A free-standing unloading table has three legs on each long side. Low down, neighbouring legs need a lengthwise tie.

- Legs are 50 mm square steel tube with 3 mm walls, at 1320 mm centres.
- The tie's centre is 250 mm above the floor. It should be no wider than the legs, so that people don't trip over it.
- The table top is pushed lengthwise when panels slide on to it, and the table is sometimes dragged. One foot may then catch on the floor with up to 1 kN along the table.
- Leg height from the floor to the top frame is about 780 mm.
- Dry workshop, wood dust.
- 600 a year.

A caught foot is the case to design for. Without a tie, one leg alone takes 1 kN at 780 mm, which is 0.78 kN m, about 100 MPa in its tube, and its foot moves almost 4 mm. With a tie at 250 mm, the leg bends mainly below the tie and its neighbours help above it. The moment there is 1 kN x 0.25 m = 0.25 kN m.

The tie must take that moment at its joint, so a flat bar won't do. Square tube of 50 x 50 x 3, like the legs, sees about 32 MPa and can be welded all round with its faces flush. Nothing then sticks out to trip over.

Its length is the clear distance between legs, 1320 - 50 = 1270 mm, sawn square. The legs close its ends. It has no holes and is painted with the frame.

CAD program (CadQuery, mm):

```python
"""Outfeed rail, the tie between two legs. It lies level along the table, but is drawn upright: its length runs up Z from one end."""

import cadquery as cq

FRAME_TUBE = (50, 50, 3)  # w, h, wall
OUTFEED_LEG_Y = (4390, 5710, 7030)


def hollow(section, length):
    """A cold-formed hollow section, EN 10219."""
    w, h, wall = section
    bore = (
        cq.Workplane("XY")
        .rect(w - 2 * wall, h - 2 * wall)
        .extrude(length)
        .edges("|Z")
        .fillet(wall)
    )
    return (
        cq.Workplane("XY")
        .rect(w, h)
        .extrude(length)
        .edges("|Z")
        .fillet(2 * wall)
        .cut(bore)
    )


result = hollow(FRAME_TUBE, OUTFEED_LEG_Y[1] - OUTFEED_LEG_Y[0] - FRAME_TUBE[0])
```
